This wall closes the rear of a drone's petrol bay, 1,456 mm behind the nose, and keeps liquid and vapour from the electronics behind it. The fuselage there is about 384 mm wide, with its belly at z 357. Above z 568 a removable deck brings its own wall, which presses a foam seal down onto this one. Two 4 mm keels at x ±42 with tops at z 415, halved into this wall, and two 6 mm flank rails, 20 mm wide with tops at z 568, run through, as do a closed cable duct of 60 × 22 mm centred at z 394 and a 24 mm seam tape on the belly. A 6 mm fuel hose and a 5 mm lead cross at x ±105, z 440, each in a rubber grommet of 6 mm bore for a 10 mm hole. The tank itself doesn't bear on the wall. Yearly need: 40.

Nothing heavy rests here, so sealing comes before strength, and 4 mm birch plywood is enough. It is laser-cut, which suits a contour with this many cut-outs at no tool cost, and varnished.

The plate has no lightening holes, and no bilge cut at the belly. Every opening belongs to something that passes through it. The duct's hole has 0.1 mm of play and is glued shut. The keel slots are 0.3 mm wider than the sheet, which leaves room for glue. The two 10 mm holes take the grommets, and they lie wide apart so that hose and lead stay separate. A shallow notch clears the seam tape.

Two gaps would by themselves let petrol and vapour through: a slit of 0.2 to 0.6 mm over the tape at the belly, with 1 mm beside each edge of the tape, and up to 0.5 mm round the 5 mm lead in its 6 mm bore. Both are filled with polysulphide sealant, which withstands petrol and stays elastic. It is pressed in from behind, with the deck off and the avionics tray out, once the skins are bonded and the lead is drawn through, and a bead is left over each gap. It cures before the bay takes fuel.

The top edge is cut straight at z 568, level with the rails, so the seal above lies on one flat line from flank to flank.

The part in build123d (millimetres):

```python
"""Tank frame, drawn flat: the plate's y is the height that the text above calls z, and its own z points ahead from the middle of the sheet."""

import math
from bisect import bisect
from functools import cache
from build123d import *

SHELL = 1  # wall of fuselage, hatches and fins
BOND = 0.08  # glue line between a skin and what it is bonded to
DRAFT = 1.5
EDGE_LAND = 0.6  # half the thickness of a trailing edge
TAPE_T = 0.3
TAPE_W = 24
HULL = [(0, 0, 484, 484, 2.1), (20, 46, 440, 520, 2.2), (70, 88, 405, 552, 2.3), (160, 131, 381, 588, 2.4), (300, 169, 364, 631, 2.5),
        (500, 194, 355, 676, 2.5), (800, 202, 352, 705, 2.5), (1100, 202, 353, 704, 2.5), (1400, 195, 356, 687, 2.5), (1700, 176, 362, 660, 2.5),
        (2000, 149, 372, 632, 2.5), (2300, 122, 383, 607, 2.5), (2580, 100, 392, 590, 2.5)]
SILL_Z = 568  # hatches and decks part from the sides here
FRONT_HATCH = (210, 1005)
REAR_HATCH = (1610, 2160)
SHARE = {1: 0.64, -1: 0.36}  # of the thickness, above and below the chord plane
FRONT_Z, FRONT_INCIDENCE, FRONT_DIHEDRAL = 491, 3.5, -2.85
FRONT_SEAM = 242
FRONT_WING = [(110, 165, 440, 930, 150), (190, 182, 430, 850, 122), (250, 188, 400, 785, 94), (350, 182, 320, 575, 62), (450, 165, 262, 428, 45),
              (540, 144, 228, 385, 38), (780, 86, 156, 298, 34), (1032, 20, 78, 206, 32), (1340, -76, -22, 94, 28), (1620, -165, -115, -8, 24.5),
              (1660, -175, -127, -23, 23), (1690, -178, -133, -33, 21), (1715, -170, -130, -42, 17.5), (1735, -150, -118, -48, 13), (1755, -104, -88, -53, 6), (1765, -63, -60, -54, 2)]
REAR_Z, REAR_INCIDENCE, REAR_DIHEDRAL = 484, 2.5, 0.9
REAR_PIVOT = 2010  # where its chord plane has that height
REAR_SEAM = 195
REAR_WING = [(90, 1700, 2010, 2420, 122), (150, 1750, 2005, 2360, 98), (230, 1808, 2000, 2322, 74), (330, 1862, 2005, 2300, 56), (480, 1899, 2025, 2290, 44),
             (700, 1927, 2050, 2288, 38), (1032, 1966, 2080, 2292, 36), (1400, 2004, 2112, 2297, 36), (1800, 2046, 2138, 2302, 32), (2300, 2099, 2170, 2308, 24),
             (2440, 2115, 2180, 2309, 19), (2500, 2137, 2190, 2309, 14), (2535, 2190, 2225, 2305, 8), (2550, 2260, 2270, 2295, 2)]
FRONT_PLANE = Pos(0, 0, FRONT_Z) * Rot(-FRONT_INCIDENCE, -FRONT_DIHEDRAL, 0)
REAR_PLANE = Pos(0, REAR_PIVOT, REAR_Z) * Rot(-REAR_INCIDENCE, -REAR_DIHEDRAL, 0) * Pos(0, -REAR_PIVOT, 0)
HEIGHT = 930
UPPER_FIN = [(575, 2175, 2390, 2552, 44), (620, 2195, 2400, 2562, 40), (690, 2245, 2415, 2580, 34), (745, 2312, 2432, 2597, 28), (800, 2376, 2462, 2616, 23),
             (850, 2440, 2508, 2640, 18), (890, 2512, 2562, 2662, 13), (915, 2598, 2624, 2679, 7), (HEIGHT, 2678, 2682, 2690, 2)]
HINGE_RISE = 2.5  # a wing's hinge above its chord plane
ELEVATOR_AT, ELEVATOR_SWEEP, ELEVATOR_SPAN = (525, 350), -20, 1215
AILERON_AT, AILERON_SWEEP, AILERON_SPAN = (1350, 2258), 0.7, 900


def sin(degrees):
    return math.sin(math.radians(degrees))


def cos(degrees):
    return math.cos(math.radians(degrees))


def tan(degrees):
    return math.tan(math.radians(degrees))


def spot(place, x=0, y=0, z=0):
    return (place * Pos(x, y, z)).position


def patch(x0, x1, y0, y1):
    return Face(Wire.make_polygon([(min(x0, x1), min(y0, y1)), (max(x0, x1), min(y0, y1)), (max(x0, x1), max(y0, y1)), (min(x0, x1), max(y0, y1))]))


def between(rows, x, scale=float):
    """The row at x, on curves that pass through the given rows and never overshoot them."""
    knots = [scale(r[0]) for r in rows]
    k = min(max(bisect(knots, scale(x)) - 1, 0), len(rows) - 2)
    step = knots[k + 1] - knots[k]
    t = (scale(x) - knots[k]) / step

    def slope(j, i):
        sides = [(knots[n + 1] - knots[n], (rows[n + 1][i] - rows[n][i]) / (knots[n + 1] - knots[n])) for n in (j - 1, j) if 0 <= n < len(rows) - 1]
        (g, p), (h, q) = sides[0], sides[-1]
        return 3 * (g + h) / ((2 * h + g) / p + (h + 2 * g) / q) if p * q > 0 else 0

    return [(1 + 2 * t) * (1 - t) ** 2 * rows[k][i] + t * t * (3 - 2 * t) * rows[k + 1][i] + step * t * (1 - t) * ((1 - t) * slope(k, i) - t * slope(k + 1, i))
            for i in range(1, len(rows[0]))]


def hull_point(rows, y, angle, depth=0.0):
    """A point of the fuselage or a boom at y, from the belly (-90) over the left flank to the spine (90), and depth under the skin."""
    def outside(y, angle):
        half, low, high, n = between(rows, y, lambda v: math.sqrt(max(v - rows[0][0], 0)))
        c, s = cos(angle), sin(angle)
        r = (abs(c) ** n + abs(s) ** n) ** (-1 / n)
        return Vector(half * r * c, y, (low + high) / 2 + ((high - low) / 2 - half * r * abs(c) * tan(DRAFT)) * r * s)

    point = outside(y, angle)
    if not depth:
        return point
    round_it = outside(y, angle + 0.1) - outside(y, angle - 0.1)
    out = Vector(round_it.Z, 0, -round_it.X).normalized()
    return point - out * depth * math.hypot(1, (outside(y + 0.05, angle) - point).dot(out) / 0.05)


def foil_height(rows, x, y, share):
    """How high a wing or fin stands over its chord plane at x, y."""
    lead, crest, trail, thick = between(rows, x)
    u = 0.3 * max(y - lead, 0) / (crest - lead) if y < crest else 0.3 + 0.7 * (y - crest) / (trail - crest)
    return share * thick * (2.969 * math.sqrt(u) - 1.26 * u - 3.516 * u**2 + 2.843 * u**3 - 1.036 * u**4) + EDGE_LAND * u**2  # NACA four-digit


def run_out(height, inside, outside):
    """Where a height falls to nothing, between two places."""
    for _ in range(22):
        middle = (inside + outside) / 2
        inside, outside = (middle, outside) if height(middle) > 0 else (inside, middle)
    return inside


def hinge_frame(at, sweep, rise):
    return Pos(*at, rise) * Rot(0, 0, sweep)


ELEVATOR_LINE = hinge_frame(ELEVATOR_AT, ELEVATOR_SWEEP, HINGE_RISE)
AILERON_LINE = hinge_frame(AILERON_AT, AILERON_SWEEP, HINGE_RISE)
WINGS = {"front": (FRONT_WING, FRONT_SEAM, FRONT_PLANE, ELEVATOR_LINE, ELEVATOR_SPAN), "rear": (REAR_WING, REAR_SEAM, REAR_PLANE, AILERON_LINE, AILERON_SPAN)}
CLEAR = {3: 3.4, 4: 4.5, 5: 5.5, 6: 6.6}  # clearance holes for metric screws, ISO 273
PLY_T, HEAVY_PLY_T, THICK_PLY_T, PLAY = 4, 6, 9, 0.1  # and the play between edges
SLOT_PLAY = 0.3  # a slot is so much wider than the sheet that it takes; plywood is bought sanded to 0.1, and its glue faces stay bare
FLOOR_Z = 415
DECK_Z = FLOOR_Z + PLY_T
KEEL_X, KEEL_T, FRAME_WEB = 42, PLY_T, 30
RAIL_W = 20
SEAL_SQUEEZED = 2.7
HATCH_RAIL_TOP = SILL_Z + SEAL_SQUEEZED + PLY_T
STAY_Z, STAY_W = 470, 40  # holds the top of the lower fin's post
FRAMES = {"Nose frame": (207, 9, 552, True, "front"), "Front wing frame": (494, 9, 522, False, "front"), "Battery frame": (858, 4, None, False, None),
          "Hatch frame": (1002, 6, FLOOR_Z - 1, True, None), "Tank frame": (1456, 4, None, False, None), "Seam frame": (1607, 6, FLOOR_Z, True, None),
          "Rear wing frame": (1950, 9, 528, False, "rear"), "Bridge frame": (2195, 6, 528, True, "rear"), "Fin frame": (2376, 4, STAY_Z + THICK_PLY_T, True, None),
          "Firewall": (2524, 9, None, True, None)}
BULKHEADS = {"front": "Battery frame", "middle": "Tank frame"}
BEFORE, BEHIND = ({name: y + thick * (k > 0) + k * SLOT_PLAY / 2 for name, (y, thick, *_) in FRAMES.items()} for k in (-1, 1))
DECK_HOOPS = {"Hatch frame": ("Deck front", BEHIND["Hatch frame"] + PLY_T + PLAY, -1), "Seam frame": ("Deck rear", BEFORE["Seam frame"] - 2 * PLY_T - PLAY, 1)}
DECK_SCREW_ANGLE = 35
DECK_SCREW_DEPTH = 22
DRAIN_D = 6
HATCHES = {"front": (FRONT_HATCH, "Nose frame", (500, 960)), "rear": (REAR_HATCH, "Seam frame", (1700,))}  # the frame that its tongues hook under, and its hoops
DUCT_Z, DUCT = 394, (60, 22)  # the way of the cables between the keels
DUCT_RISES = {"Rear wing frame": 4, "Bridge frame": 12}  # it climbs with the belly, clear of the bilge holes
CONDUIT_CORNER = 2
CONDUIT_ENDS = (FRAMES["Battery frame"][0] - 1, sum(FRAMES["Tank frame"][:2]) + 1)
GROMMET_AT, GROMMET_D = (105, 440), 10  # in the rear bulkhead: the fuel hose on the left, the valve's and sender's lead on the right
FIN_SPAR_TOP = 770
WEB_HOLES, WEB_HOLE_D = [(x, 462) for x in (-88, 0, 88)], 52  # in the frames that carry a wing
PITOT_Z = 533
PITOT_D = 6
ANTENNA_Y = 1772
TANK = (330, 570, 146)
TANK_CORNER = 40
TANK_ROOM = 4  # round the tank, for its moulding tolerance and swelling
ROOT_RIBS = {"front": 246.6, "rear": 198.3}  # middle of the panel's root rib
ROOT_RIB_T, ROOT_GAP = PLY_T, 0.3
STUB_RIBS = {which: x - (ROOT_RIB_T + THICK_PLY_T) / 2 - ROOT_GAP for which, x in ROOT_RIBS.items()}
EAR_LENGTH, EAR_SHARE, TAB_SHARE = 100, 0.7, 0.5  # a frame's ear in the wing root; its depth and its tab's, of the wing's thickness
ENGINE_Z = 500
MOUNTS = (42, 44)
HOSE_HOLE, LEAD_HOLE = (22, 450, 14), (66, ENGINE_Z, 18)  # through firewall and tail: hose and signal leads on the left; ignition leads on each side


def inside_x(y, z, depth=SHELL + 1.5 * BOND):
    """The half width at y, z, so deep under the fuselage's skin."""
    return hull_point(HULL, y, run_out(lambda a: z - hull_point(HULL, y, a, depth).Z, -90, 90), depth).X - 0.1


def inside_z(x, y, up, depth=SHELL + 1.5 * BOND):
    return hull_point(HULL, y, up * run_out(lambda a: hull_point(HULL, y, up * a, depth).X - x, 0, 90), depth).Z


def hull_section(y, thick, depth=SHELL + 1.5 * BOND):
    """What fits in the fuselage from y to y + thick, in x and z."""
    middle = Vector(0, sum(between(HULL, y)[1:3]) / 2)
    points = [min((Vector(p.X - 0.1, p.Z) for p in (hull_point(HULL, at, angle, depth) for at in (y, y + thick))), key=lambda p: (p - middle).length) for angle in range(-90, 91, 6)]
    with BuildSketch() as section:
        with BuildLine():
            Spline((0, points[0].Y), *points[1:-1], (0, points[-1].Y))
            mirror(about=Plane.YZ)
        make_face()
    return section.sketch


def lap_z(name):
    """Where a frame and the keels are halved into each other."""
    return round((inside_z(KEEL_X, FRAMES[name][0], -1) + FLOOR_Z) / 2)


def rail_edge(name):
    """The inner edge of the sill rail where it passes a frame."""
    y, thick, *_ = FRAMES[name]
    return min(inside_x(at, SILL_Z) for at in (y, y + thick)) - RAIL_W


def ear(name):
    """Where a frame meets its stub rib: y and height in the wing's plane, and the wing's thickness there."""
    y, thick, *_, which = FRAMES[name]
    rows, _, plane, *_ = WINGS[which]
    along, deep = y + thick / 2, foil_height(rows, STUB_RIBS[which], y + thick / 2, 1)
    rise = deep * (SHARE[1] - 0.5)
    for _ in range(3):
        along += y + thick / 2 - spot(plane, STUB_RIBS[which], along, rise).Y
    return along, rise, round(deep)


def tank_section(grow=0.0):
    with BuildSketch() as section:
        with Locations((0, DECK_Z + TANK[2] / 2)):
            RectangleRounded(TANK[0] + 2 * grow, TANK[2] + 2 * grow, TANK_CORNER + grow)
    return section.sketch


def frame_opening(name):
    y, thick, sole, *_ = FRAMES[name]
    with BuildSketch() as opening:
        add(hull_section(y, thick, FRAME_WEB))
        if name == "Hatch frame":  # the tank and its floor pass through
            add(tank_section(TANK_ROOM))
        add(patch(-300, 300, sole, HEIGHT), mode=Mode.INTERSECT)
        if name in (hatch[1] for hatch in HATCHES.values()):  # ledges over the hatch's tongues
            reach = rail_edge(name) - 10
            add([patch(k * (reach - 22), k * 300, HATCH_RAIL_TOP + PLAY, HEIGHT) for k in (1, -1)], mode=Mode.SUBTRACT)
            add(patch(-reach, reach, FRAMES["Nose frame"][2], HATCH_RAIL_TOP + PLAY))
    return opening.sketch


def deck_screws(name):
    """x and z of the screws that pass a frame into the middle deck."""
    at = hull_point(HULL, FRAMES[name][0], DECK_SCREW_ANGLE, DECK_SCREW_DEPTH)
    return [(k * round(at.X), round(at.Z)) for k in (1, -1)]


def frame(name):
    y, thick, sole, closed_top, wing = FRAMES[name]
    with BuildPart() as piece:
        with BuildSketch():
            add(hull_section(y, thick))
            if sole:
                add(frame_opening(name), mode=Mode.SUBTRACT)
            if not closed_top:
                add(patch(-300, 300, SILL_Z if name in BULKHEADS.values() else SILL_Z - HEAVY_PLY_T - SLOT_PLAY / 2, HEIGHT), mode=Mode.SUBTRACT)
            for k in (1, -1):
                add(patch(k * (KEEL_X - (KEEL_T + SLOT_PLAY) / 2), k * (KEEL_X + (KEEL_T + SLOT_PLAY) / 2), 300, lap_z(name)), mode=Mode.SUBTRACT)
                add(patch(k * (rail_edge(name) - PLAY), k * 300, SILL_Z - HEAVY_PLY_T - SLOT_PLAY / 2, SILL_Z + SLOT_PLAY / 2), mode=Mode.SUBTRACT)
            with Locations((0, DUCT_Z + DUCT_RISES.get(name, 0))):
                if CONDUIT_ENDS[0] < y < CONDUIT_ENDS[1]:
                    RectangleRounded(*(size + 2 * PLAY for size in DUCT), CONDUIT_CORNER, mode=Mode.SUBTRACT)
                elif FRAMES["Nose frame"][0] < y < FRAMES["Fin frame"][0]:
                    SlotOverall(*DUCT, mode=Mode.SUBTRACT)
            if name in DECK_HOOPS:
                with Locations(*deck_screws(name)):
                    Circle(CLEAR[4] / 2, mode=Mode.SUBTRACT)
            if name == "Tank frame":
                with Locations((0, GROMMET_AT[1])), GridLocations(2 * GROMMET_AT[0], 0, 2, 1):
                    Circle(GROMMET_D / 2, mode=Mode.SUBTRACT)
            if wing:  # ears reach into the wing roots, and end in tabs
                along, rise, deep = ear(name)
                at = spot(WINGS[wing][2], STUB_RIBS[wing], along, rise)
                root = min(foil_height(WINGS[wing][0], STUB_RIBS[wing] - EAR_LENGTH, along, 1), 1.7 * deep)
                for k in (1, -1):
                    with Locations(Pos(k * at.X, at.Z) * Rot(0, 0, 90 + k * ((FRONT_DIHEDRAL if wing == "front" else REAR_DIHEDRAL) - 90))):
                        Rectangle(THICK_PLY_T, round(TAB_SHARE * deep))
                        ends = [(-THICK_PLY_T / 2, 0, deep), (-EAR_LENGTH, k * (root - deep) * (SHARE[1] - 0.5), root)]
                        Polygon(*((x, middle + side * EAR_SHARE * depth / 2) for side in (1, -1) for x, middle, depth in ends[::side]), align=None)
                with Locations(*WEB_HOLES):
                    Circle(WEB_HOLE_D / 2, mode=Mode.SUBTRACT)
            if FRAMES["Nose frame"][0] < y < ANTENNA_Y:  # room for the belly's tape; in the tank frame, sealant fills what the tape leaves
                add(patch(-TAPE_W / 2 - 1, TAPE_W / 2 + 1, 300, max(inside_z(TAPE_W / 2, at, -1) for at in (y, y + thick)) + TAPE_T + PLAY), mode=Mode.SUBTRACT)
            if name not in BULKHEADS.values():  # lets the bilge run to the drains
                with Locations((0, inside_z(0, y, -1))):
                    Circle(DRAIN_D, mode=Mode.SUBTRACT)
            if name in ("Fin frame", "Firewall"):
                with Locations((0, STAY_Z + THICK_PLY_T / 2)):
                    Rectangle(STAY_W + PLAY, THICK_PLY_T + SLOT_PLAY, mode=Mode.SUBTRACT)
            if name == "Nose frame":
                with Locations((0, PITOT_Z)):
                    Circle(PITOT_D / 2, mode=Mode.SUBTRACT)
            if name == "Fin frame":  # it runs on upward as the upper fin's spar
                heights = [SILL_Z + 10 + (FIN_SPAR_TOP - SILL_Z - 10) * k / 6 for k in range(7)]
                edge = [(foil_height(UPPER_FIN, z, y, 0.5) - SHELL - 0.3, z) for z in heights]
                with BuildLine():
                    Spline(*edge)
                    Polyline(edge[0], (0, heights[0]), (0, FIN_SPAR_TOP), edge[-1])
                spar = make_face()
                mirror(spar, Plane.YZ)
            if name == "Firewall":
                with Locations((0, ENGINE_Z)), GridLocations(2 * MOUNTS[0], 2 * MOUNTS[1], 2, 2):
                    Circle(CLEAR[6] / 2, mode=Mode.SUBTRACT)
                for k, (x, z, d) in ((1, HOSE_HOLE), (1, LEAD_HOLE), (-1, LEAD_HOLE)):
                    with Locations((k * x, z)):
                        Circle(d / 2, mode=Mode.SUBTRACT)
        extrude(amount=thick / 2, both=True)
    return piece.part


@cache
def make_tank_frame():
    return frame("Tank frame")


result = make_tank_frame()
```
